- Outer body of a three-phase link that plugs into two breakers. It insulates the live core and seals it against dust at 690 V.
- Datum: x from mid-length, y back from the front face, z up from the copper fork tips.
- Core: a plastic block, x ±42.5, y 1 to 10, top at z 29.2, with ribs out to y 0 and 11. Its copper-filled channels are open underneath. It may be pressed down on three top seats, at x 0 and near both ends. It then stands on seven feet, clear of the copper legs, with their soles at z 14.5 to 15.2.
- Six copper necks, 5 × 1.5 mm, leave at x ±9, ±22.5 and ±36. They lean back 15° from y 1, z 10. Copper behind them comes as low as z 14.6.
- Breaker tops at z 13; each neck enters a pocket 9 mm wide, y −0.75 to 4.25. No bare copper above the tops.
- Room: 90 mm long, y −1 to 12, z up to 33.
- A flat front for a rating label.
- Hand loads of 100 N; must self-extinguish.
- 100,000 a year.

A separate cover would leave dust paths between phases, so this body is injected round the core. PA6-GF30 V0 is stiff and self-extinguishing.

The skin is about 1 mm at front and rear, 1.1 mm on top and 1.5 mm at the ends. Six collars, 6.8 × 4 mm, follow the necks down to z 11.4, which is 1.6 mm inside the breakers' pockets. They keep at least 0.9 mm of resin round the leaning copper. Bosses 7.6 mm wide cover the low copper behind and stop at z 13.6, clear of the breakers.

The mould's side jaws meet at y 1.7, through the necks, and the body drafts toward the rear from there. Three pockets on top are where steel pads press the core down against the melt. Two gates enter on top at x ±22.5, in dimples 0.2 mm deep that keep their pips low. A raised front panel, 86.4 mm long, gives the label one flat face.

The model, in CadQuery:

```python
"""Housing."""

import math
import cadquery as cq

BREAKER_PITCH, POLE_PITCH = 45, 13.5
BREAKERS = (-BREAKER_PITCH / 2, BREAKER_PITCH / 2)
L1, L2, L3 = POLES = (-1, 0, 1)  # pole pitches from a breaker's middle
FORKS = [x + pole * POLE_PITCH for x in BREAKERS for pole in POLES]
DRAFT = 0.5
LENGTH, DEPTH, TOP, FLOOR, CORNER_R = 88, 11, 30.3, 15.1, 0.7
BAND_Z, BAND_LENGTH, BAND_PROUD, TOP_R = 26.5, 88.6, 0.15, 0.6
PANEL_LENGTH, PANEL_Z, PANEL_TOP, PANEL_PROUD = 86.4, 15.9, 29.3, 0.3
PARTING_Y, SKIRT_Z = 1.7, 14
WEB_Z, SEAM_Y, SEAM_STEP = 14.5, 4, 0.15
BOSS_WIDTH, BOSS_Z, BOSS_R, BOSS_CREASE_Y, BOSS_REAR_Z = 7.6, 13.6, 0.7, 7.5, 14
BOSS_LINE = [(0, BOSS_Z), (PARTING_Y, BOSS_Z), (BOSS_CREASE_Y, BOSS_Z), (DEPTH, BOSS_REAR_Z)]
WEB_LINE = [(0, FLOOR), (PARTING_Y, WEB_Z), (SEAM_Y, WEB_Z), (SEAM_Y + SEAM_STEP, WEB_Z + SEAM_STEP),
            (DEPTH, WEB_Z + SEAM_STEP)]
COLLAR_WIDTH, COLLAR_DEPTH, COLLAR_Z, COLLAR_R, COLLAR_BEVEL = 6.8, 4, 11.4, 0.4, 0.3
BEAD_WIDTH = 0.7
POCKETS = (-BREAKER_PITCH, 0, BREAKER_PITCH)
POCKET_LENGTH, POCKET_SPAN, POCKET_LEDGE = 17.2, 84.2, 0.2
POCKET_FRONT, POCKET_STEP, POCKET_REAR = 1, 4.5, 9.8
DIMPLE_D, DIMPLE_DEPTH, GATE_D = 3.5, 0.2, 1.2
MARK_D, MARK_Z, MARK_DEPTH = 6.5, 18.8, 0.1
COPPER, FORK_Y, NECK, KNEE_Z, NECK_ANGLE = 1.5, 1, 5, 10, 15
LANE_PITCH, BEND_R = 2.7, 1.5
LANE = {pole: DEPTH / 2 - pole * LANE_PITCH for pole in POLES}  # L1 runs at the rear
CRANK_ANGLE = {L1: 90, L2: 58}  # L3's necks slant straight into its lane
BEND_Z = {L1: 17.6, L2: 17.9}  # where the cranks leave their lanes
SPINE_AT = {pole: (pole * POLE_PITCH, y) for pole, y in LANE.items()}
SPINE_LENGTH = BREAKER_PITCH + NECK
SPINE_HEIGHT, HAUNCH_R = 6.7, 3  # 10 mm2
SPINE_TOP = {L1: 27.7, L2: 28, L3: 28.3}  # over 5 clear of the cranks that pass beneath, for 690 V sealed
SPINE_Z = {pole: top - SPINE_HEIGHT for pole, top in SPINE_TOP.items()}
CARRIER_LENGTH, CARRIER_DEPTH, CARRIER_R = 85, 9, 0.5
CARRIER_Z, CARRIER_SPLIT, CARRIER_TOP = 16.4, 25.6, 29.2
WALL, END_PLAY, MOUTH_Z, MOUTH_ANGLE = 1.2, 0.2, 17, 30
CHANNEL_LENGTH = SPINE_LENGTH + END_PLAY
NOTCH, NOTCH_BEVEL = 8.4, 0.7
SHUT_Z, SHUT_GAP = 16.7, 0.2  # the melt stops where the mouths close on the legs
CORED_ENDS = [(pole, side) for pole in POLES for side in (-1, 1) if side != pole]
PORT_X = {L1: BREAKER_PITCH / 2, L2: 31, L3: BREAKER_PITCH / 2}
PORT_LENGTH, PORT_WIDTH = 8, 1.4
FOOT_LENGTH, FOOT_DEPTH, MIDDLE_FOOT_X, END_FOOT_SHIFT = 5, 3, -2, 2
FEET = [(MIDDLE_FOOT_X, (DEPTH + CARRIER_DEPTH) / 2),
        *[(x + side * POLE_PITCH / 2, (DEPTH + side * CARRIER_DEPTH) / 2) for x in BREAKERS for side in (-1, 1)],
        *[(side * CARRIER_LENGTH / 2, DEPTH / 2 + side * END_FOOT_SHIFT) for side in (-1, 1)]]
STUB, STUB_WIDTH, STUB_HEIGHT = 0.1, 3, 0.9  # what is left of its edge gate
STUB_AT = (CARRIER_LENGTH / 2, DEPTH / 2, CARRIER_SPLIT + STUB_HEIGHT / 2)
RIB_PITCH, RIB_WIDTH, RIB_HEIGHT = 12.4, 1, 2.7
SEAT_LENGTH, SEAT_FLAT, SEAT_DISH, SEAT_FRONT_Z, SEAT_REAR_Z = 20, 8, 0.5, 29.6, 28.4
LABEL_WRAP_TOP = 26


def leg(pole):
    """Centre line (y, z) of a leg, from the fork's tip over the corners of its bends to the top of the spine."""
    slant, offset = math.tan(math.radians(NECK_ANGLE)), LANE[pole] - FORK_Y
    crank = [(LANE[pole], KNEE_Z + offset / slant)]
    if pole in CRANK_ANGLE:
        angle = math.radians(CRANK_ANGLE[pole])
        upper = BEND_Z[pole] - (BEND_R + COPPER / 2) * math.tan(angle / 2)
        rise = (upper - KNEE_Z - offset / math.tan(angle)) / (1 - slant / math.tan(angle))
        crank = [(FORK_Y + rise * slant, KNEE_Z + rise), (LANE[pole], upper)]
    return [(FORK_Y, 0), (FORK_Y, KNEE_Z), *crank, (LANE[pole], SPINE_TOP[pole])]


def bent_leg(pole):
    """A leg of copper strip, as wide as the neck all the way."""
    line = leg(pole)
    angles = [0, *[math.atan2(y1 - y0, z1 - z0) for (y0, z0), (y1, z1) in zip(line, line[1:])], 0]
    rails = {-1: [], 1: []}
    for (y, z), a, b in zip(line, angles, angles[1:]):
        reach, middle = COPPER / 2 / math.cos((b - a) / 2), (a + b) / 2
        for side, rail in rails.items():
            radius = 0
            if a != b:
                radius = BEND_R if side * (b - a) > 0 else BEND_R + COPPER
            rail.append((y + side * reach * math.cos(middle), z - side * reach * math.sin(middle), radius))
    corners = rails[1] + rails[-1][::-1]
    body = (cq.Workplane("YZ", origin=(-NECK / 2, 0, 0))
            .polyline([(y, z) for y, z, _ in corners]).close().extrude(NECK))
    for y, z, radius in corners:
        if radius:
            body = body.edges("|X").edges(cq.selectors.NearestToPointSelector((0, y, z))).fillet(radius)
    return body


def strip(width, low, high):
    """A rectangle, centred in x and reaching from low to high."""
    return cq.Sketch().push([(0, (low + high) / 2)]).rect(width, high - low).reset()


def copies(body, xs):
    """The body at each of these x."""
    return cq.Workplane().pushPoints([(x, 0) for x in xs]).eachpoint(lambda place: body.val().moved(place))


def drafted(plane, start, length, width, depth, draft):
    """A block from a rectangle about start down into the plane, narrowing by the draft."""
    shrink = 2 * depth * math.tan(math.radians(draft))
    return (cq.Workplane(plane, origin=start).rect(length, width)
            .workplane(offset=-depth).rect(length - shrink, width - shrink)
            .loft(ruled=True))


def slot(x, y, length, top):
    """A drafted slot up from the carrier's underside, as wide as the strip at its top."""
    return drafted("XY", (x, y, top), length, COPPER, top - SKIRT_Z, -DRAFT)


def seat_outline(z):
    """Section (x, z) of a dished seat whose flat lies at z."""
    half = [(SEAT_FLAT / 2, z), (SEAT_LENGTH / 2, z + SEAT_DISH), (SEAT_LENGTH / 2, TOP)]
    return half + [(-u, v) for u, v in half[::-1]]


def make_carrier():
    # Bar down through the housing's underside, drafted both ways from its parting line
    plan = strip(CARRIER_LENGTH, (DEPTH - CARRIER_DEPTH) / 2, (DEPTH + CARRIER_DEPTH) / 2).vertices().fillet(CARRIER_R)
    split = cq.Workplane(origin=(0, 0, CARRIER_SPLIT))
    lower = (split.placeSketch(plan).extrude(CARRIER_SPLIT - SKIRT_Z, taper=DRAFT)
             .mirror("XY", (0, 0, CARRIER_SPLIT)))
    upper = split.placeSketch(plan).extrude(CARRIER_TOP - CARRIER_SPLIT, taper=DRAFT)
    carrier = lower.union(upper)
    # Dished seats for the mould's hold-down pads: the floors of the top pockets
    seat = (cq.Workplane("XZ").polyline(seat_outline(SEAT_FRONT_Z)).close()
            .workplane(offset=-DEPTH).polyline(seat_outline(SEAT_REAR_Z)).close()
            .loft(ruled=True))
    carrier = carrier.cut(copies(seat, POCKETS))
    # Ribs centre it between the mould's jaws
    for y, up in ((DEPTH / 4, 1), (3 * DEPTH / 4, -1)):
        ribs = (cq.Workplane(origin=(0, y, CARRIER_SPLIT + up * RIB_HEIGHT / 2))
                .pushPoints([(x + side * RIB_PITCH / 2, 0) for x in BREAKERS for side in (-1, 1)])
                .box(RIB_WIDTH, DEPTH / 2, RIB_HEIGHT))
        carrier = carrier.union(ribs)
    # A channel for each spine, cored on past its stops
    for pole, (x, y) in SPINE_AT.items():
        carrier = carrier.cut(slot(x, y, CHANNEL_LENGTH, SPINE_TOP[pole]))
    for pole, side in CORED_ENDS:
        stop, end = pole * POLE_PITCH + side * (CHANNEL_LENGTH / 2 + WALL), side * (CARRIER_LENGTH / 2 - WALL)
        carrier = carrier.cut(slot((stop + end) / 2, LANE[pole], abs(end - stop), SPINE_TOP[pole]))
        # A port by the housing's gate leads its melt under the carrier, which evens the pressure
        port = (cq.Workplane(origin=(side * PORT_X[pole], LANE[pole], SPINE_TOP[pole]))
                .slot2D(PORT_LENGTH, PORT_WIDTH).extrude(CARRIER_TOP - SPINE_TOP[pole]))
        carrier = carrier.cut(port)
    # Bevelled notches, only in the walls that a crank crosses, leave 5.6 of joint from phase to phase
    for pole in CRANK_ANGLE:
        y, z = LANE[pole] - COPPER / 2, BEND_Z[pole]
        notch = (cq.Workplane("YZ", origin=(-NOTCH / 2, 0, 0))
                 .polyline([(0, FLOOR), (y, FLOOR), (y, z), (y - NOTCH_BEVEL, z - NOTCH_BEVEL), (0, z - NOTCH_BEVEL)])
                 .close().extrude(NOTCH))
        carrier = carrier.cut(copies(notch, [x + pole * POLE_PITCH for x in BREAKERS]))
    # The walls end in flared mouths, but for seven feet, which stand on the mould's floor clear of the legs
    mouths = cq.Workplane().box(LENGTH, 2 * DEPTH, 2 * CARRIER_Z)
    for x, y in SPINE_AT.values():
        mouths = mouths.union(drafted("XY", (x, y, MOUTH_Z), CHANNEL_LENGTH, COPPER, MOUTH_Z - CARRIER_Z, -MOUTH_ANGLE))
    feet = cq.Workplane().pushPoints(FEET).rect(FOOT_LENGTH, FOOT_DEPTH).extrude(MOUTH_Z)
    return carrier.cut(mouths.cut(feet))


def loaded_carrier():
    """Carrier and conductors as the melt meets them."""
    loaded = make_carrier().union(cq.Workplane(origin=STUB_AT).box(2 * STUB, STUB_WIDTH, STUB_HEIGHT))
    for pole, (x, y) in SPINE_AT.items():
        loaded = loaded.union(copies(bent_leg(pole), [x + breaker for breaker in BREAKERS]))
        # The melt presses the drafted walls onto the spine, by under 0.1; that play is drawn shut
        lane = cq.Workplane("XZ", origin=(x, y, 0))
        spine = (lane.placeSketch(strip(SPINE_LENGTH + WALL, SHUT_Z, SPINE_TOP[pole]))
                 .extrude(COPPER / 2 + SHUT_GAP, both=True))
        span = (lane.placeSketch(strip(BREAKER_PITCH - NECK, SHUT_Z, SPINE_Z[pole]).vertices(">Y").fillet(HAUNCH_R))
                .extrude(COPPER / 2 + SHUT_GAP, both=True))
        loaded = loaded.union(spine.cut(span))
    return loaded


def boss(width, line):
    """A bulge across the underside along a line (y, z), drafted both ways from the jaws' parting."""
    sections = []
    for y, z in line:
        lean = abs(y - PARTING_Y) * math.tan(math.radians(2 * DRAFT))
        section = strip(width - 2 * lean, z + lean, CARRIER_Z).vertices("<Y").fillet(BOSS_R)
        sections.append(section.moved(cq.Location((0, 0, -y))))
    return cq.Workplane("XZ").placeSketch(*sections).loft(ruled=True)


def collar():
    """The sleeve round a fork's neck."""
    return (cq.Workplane(origin=(0, PARTING_Y, COLLAR_Z))
            .rect(COLLAR_WIDTH, COLLAR_DEPTH).extrude(BOSS_Z + COLLAR_BEVEL - COLLAR_Z)
            .edges("|Z").fillet(COLLAR_R)
            .faces(">Z").edges().chamfer(COLLAR_BEVEL))


def housing_form():
    """The housing's outside. The mould's jaws part through the necks, its cap at the band."""
    # Body, drafted toward the rear
    body_top = BAND_Z + WALL
    form = drafted("XZ", (0, PARTING_Y, (FLOOR + body_top) / 2), LENGTH, body_top - FLOOR, DEPTH - PARTING_Y, DRAFT)
    # Front wall, which hangs down as a skirt at both ends and between the breakers
    parting = cq.Workplane("XZ", origin=(0, PARTING_Y, 0))
    wall = parting.placeSketch(strip(LENGTH, SKIRT_Z, BAND_Z)).extrude(PARTING_Y - PANEL_PROUD)
    gap = parting.placeSketch(strip(2 * POLE_PITCH, SKIRT_Z, FLOOR)).extrude(PARTING_Y - PANEL_PROUD)
    form = form.union(wall.cut(copies(gap, BREAKERS)))
    form = (form.edges("|Z").edges("<Y or >Y").add(form.edges("|Y").edges("<Z"))
            .filter(lambda edge: abs(edge.Center().x) > PANEL_LENGTH / 2)
            .fillet(CORNER_R))
    # Band round the top
    band = (cq.Workplane(origin=(0, 0, BAND_Z))
            .placeSketch(strip(BAND_LENGTH, PANEL_PROUD - BAND_PROUD, DEPTH + BAND_PROUD)
                         .vertices().fillet(CORNER_R + BAND_PROUD))
            .extrude(TOP - BAND_Z, taper=2 * DRAFT)
            .faces(">Z").edges().fillet(TOP_R))
    form = form.union(band)
    # Raised front panel
    form = form.union(cq.Workplane("XZ").placeSketch(strip(PANEL_LENGTH, PANEL_Z, PANEL_TOP)).extrude(-PANEL_PROUD))
    # The panel runs on round the corner under the label
    corner = (cq.Workplane(origin=(LENGTH / 2 - WALL, 0, PANEL_Z))
              .box(WALL, WALL, LABEL_WRAP_TOP - PANEL_Z, centered=False)
              .edges("|Z and >X and <Y").fillet(CORNER_R))
    form = form.union(corner)
    # A bead at mid-length on both faces
    front_bead = (cq.Workplane("XZ", origin=(0, -BAND_PROUD, (PANEL_Z + PANEL_TOP) / 2))
                  .slot2D(PANEL_TOP - PANEL_Z - BAND_PROUD, BEAD_WIDTH, 90).extrude(-PARTING_Y))
    rear_bead = (cq.Workplane("XZ", origin=(0, DEPTH, 0))
                 .placeSketch(strip(BEAD_WIDTH, PANEL_Z, BAND_Z)).extrude(-BAND_PROUD))
    form = form.union(front_bead).union(rear_bead)
    # Bosses over the cranks and collars round the necks
    form = form.union(copies(boss(BOSS_WIDTH, BOSS_LINE), FORKS)).union(copies(collar(), FORKS))
    # Seamed webs between one breaker's bosses; their front slope ends at the jaws' parting
    form = form.union(copies(boss(2 * POLE_PITCH, WEB_LINE), BREAKERS))
    # Top pockets: a shallow ledge, and a window down to the carrier's seat
    for front, floor in ((POCKET_FRONT, TOP - POCKET_LEDGE), (POCKET_STEP, SEAT_REAR_Z)):
        for x in POCKETS:
            left = max(x - POCKET_LENGTH / 2, -POCKET_SPAN / 2)
            right = min(x + POCKET_LENGTH / 2, POCKET_SPAN / 2)
            form = form.cut(drafted("XY", ((left + right) / 2, (front + POCKET_REAR) / 2, TOP),
                                    right - left, POCKET_REAR - front, TOP - floor, 2 * DRAFT))
    # Dimples round the two gate pips
    dimples = (cq.Workplane(origin=(0, DEPTH / 2, TOP)).pushPoints([(x, 0) for x in BREAKERS])
               .circle(DIMPLE_D / 2).circle(GATE_D / 2).extrude(-DIMPLE_DEPTH))
    form = form.cut(dimples)
    # Round tool mark on the rear face
    mark = cq.Workplane("XZ", origin=(BREAKERS[1], DEPTH, MARK_Z)).circle(MARK_D / 2).extrude(MARK_DEPTH)
    return form.cut(mark)


result = housing_form().cut(loaded_carrier())
```
